A small connector box on top of a motor has to keep out water at IP67, at up to 98 °C. Its foot has a recess of 35.1 x 42.6 mm, 0.8 mm deep, inside a metal rim that seats on the motor's flat face; the box is hollow over 31.5 x 39 mm, apart from posts round four M3 screws on a 28 x 35.4 mm grid. Two 1.4 mm leads pass up through the middle, in a loop about 24 mm wide. Each of 3,000 motors a year needs one seal here.

The rim fixes the squeezed height, so a flat seal is enough: 1.0 mm sheet closed to 0.8 mm is squeezed by 20 %, however hard the screws are driven. NBR is cheap and resists oil. At 98 °C it is near its usual 100 °C limit, so hardening with age is the weak point.

The outline is 34.7 x 42.2 mm, which leaves 0.2 mm to the rim for the rubber to spread. Round the hollow, the walls press on a band about 1.6 mm wide.

The window is 18 x 26 mm, enough for the lead loop. It is smaller than the box's hollow, so nearly 7 mm of rubber stays between it and the 3.4 mm screw holes, and the gasket keeps its shape when laid in place. A steel-rule die cuts outline, window and holes from sheet.

CAD program (CadQuery, mm):

```python
"""Box gasket."""

import cadquery as cq

GASKET_T = 1.0
CLEAR = {2.5: 2.9, 3: 3.4, 4: 4.5, 6: 6.6}
BOX_L = 37.5
BOX_W = 45
BOX_SCREW_GRID = (28, 35.4)
RIM_W = 1.2  # round each foot's gasket; it seats on bare metal, sets the squeeze and earths the casting
BOX_WINDOW = (18, 26)


def pad(w, h, r):
    return cq.Workplane("XY").box(w, h, GASKET_T, centered=(True, True, False)).edges("|Z").fillet(r)


BOX_FOOT = (BOX_L, BOX_W, 2)


def inside_rim(foot, more=0.0):
    """The gasket's seat within a foot's rim, or that much more inside."""
    length, width, corner = foot
    inset = RIM_W + more
    return pad(length - 2 * inset, width - 2 * inset, max(corner - inset, 2.2))


gasket = (
    inside_rim(BOX_FOOT, 0.2)
    .cut(pad(*BOX_WINDOW, r=4))
    .faces(">Z")
    .workplane(origin=(0, 0, GASKET_T))
    .rarray(*BOX_SCREW_GRID, 2, 2)
    .hole(CLEAR[3])
)

result = gasket
```
